- Holds a drone's motor on the end of its folding arm.
- Datum: motor axis and mounting face; the arm comes from the -x side.
- Motor: four M2 threads, 2.6 deep, on a 9 mm circle; its shaft ends in a 3.2 mm head, which turns 0.5 above the face. The turning bell is 19.5 across and starts 3 above the face.
- Arm: carbon tube, 6.5 outside and 5 bore, axis 3 above the face, ending at x = -11. Its upper wall has a 2.2 mm hole at x = -15.5.
- Three 1.1 mm leads run from under the bell into the tube, through a nylon sleeve, 4.95 outside, from x = -10.2 to -14.2. It keeps them off the part's edge.
- Thrust 4.1 N upward; torque up to 0.039 N m.
- Folded, the part from x = -9.1 to -20.7, where it must end, enters a groove 8.7 wide, whose floor is 3.5 below the face. From x = -9.1 the floor slopes away to 5.5 below the face at x = -5.6; nearer the motor there is 5.5, screw heads included.
- Outdoors, wet.
- 1,000 a year.

Space is tighter than strength here. The groove allows 8.7 mm, so the socket block is 8 mm wide. Around a 6.6 mm socket that leaves side walls of 0.7 mm, thin for a print but sound in milled 6061-T6. Carbon corrodes bare aluminium in the wet, so the bracket is anodised before the tube goes in.

The seat is a 14.5 mm disc, 3 mm thick. With 2 mm screw heads it takes 5 of the 5.5 mm below the face. At the seat's neck, thrust gives 4.1 × 7.2 ÷ 12 mm³ = 2.5 MPa.

The block ends at x = -10.2, 0.45 mm from the turning bell. Its socket is 9 mm deep, with a shoulder that sets the tube's end and a 5 mm hole for the leads in their sleeve. The tube is bonded in. A short M2 screw in the 1.2 mm upper wall also pegs it, so it cannot turn or pull out if the bond fails. The block stands 10.5 mm high to give that screw three turns of thread. A 3 mm radius joins block and seat.

The model, in CadQuery:

```python
"""Motor bracket. Its origin is on the motor's axis, on the underside, 3 below the mounting face."""

import cadquery as cq

ARM_Z = 177
MOTOR_R = 104.5
HINGE_R = 17  # the arm's hinge, from the drone's middle
ARM_BORE = 5
ARM_L = 67.5
ARM_SOCKET, SOCKET_EDGE = 6.6, 0.3  # bonded seat of the tube and its lead-in
ROOT_NOSE = 9
M2_CLEAR = 2.2
BRACKET_Z = 171
SEAT_D, SEAT_T, SEAT_HOLE, SEAT_BLEND = 14.5, 3, 4, 2.5
BLOCK_W, BLOCK_H, BLOCK_EDGE, BLOCK_RAMP = 8, 10.5, 2, 3
BLOCK_FROM, BLOCK_TO = -20, -10.2
CROSS_SCREW_X = -15.5
ARM_END = HINGE_R + ROOT_NOSE + ARM_L - MOTOR_R
MOTOR_PCD = 9  # standard base: four M2 on a 9 circle

axis = ARM_Z - BRACKET_Z

block = cq.Workplane("XY", origin=(BLOCK_FROM, 0, 0)).box(
    -BLOCK_FROM, BLOCK_W, BLOCK_H, centered=(False, True, False)
)
above_seat = (
    cq.Workplane("XY")
    .box(30, 2 * SEAT_D, 20, centered=(False, True, False))
    .edges("|Y")
    .fillet(BLOCK_RAMP)
    .translate((BLOCK_TO, 0, SEAT_T))
)
bracket = (
    cq.Workplane("XY")
    .circle(SEAT_D / 2)
    .extrude(BLOCK_H)
    .union(block)
    .edges("|Z")
    .edges(cq.selectors.BoxSelector((BLOCK_TO, -BLOCK_W, 0), (-1, BLOCK_W, BLOCK_H)))
    .fillet(SEAT_BLEND)
    .cut(above_seat)
    .faces(">Z")
    .edges("|X")
    .fillet(BLOCK_EDGE)
)

arm_side = cq.Workplane(cq.Plane((BLOCK_FROM, 0, axis), (0, 1, 0), (-1, 0, 0)))
bracket = (
    bracket.copyWorkplane(arm_side)
    .pushPoints([(0, 0)])
    .cskHole(ARM_SOCKET, ARM_SOCKET + 2 * SOCKET_EDGE, 90, ARM_END - BLOCK_FROM)
    .pushPoints([(0, 0)])
    .hole(ARM_BORE)
)

bracket = (
    bracket.copyWorkplane(cq.Workplane("XY", origin=(0, 0, BLOCK_H)))
    .pushPoints([(0, 0)])
    .hole(SEAT_HOLE)
    .polarArray(MOTOR_PCD / 2, 45, 360, 4)
    .hole(M2_CLEAR)
    .pushPoints([(CROSS_SCREW_X, 0)])
    .hole(2, BLOCK_H - axis)  # M2 in the upper wall
)

result = bracket
```
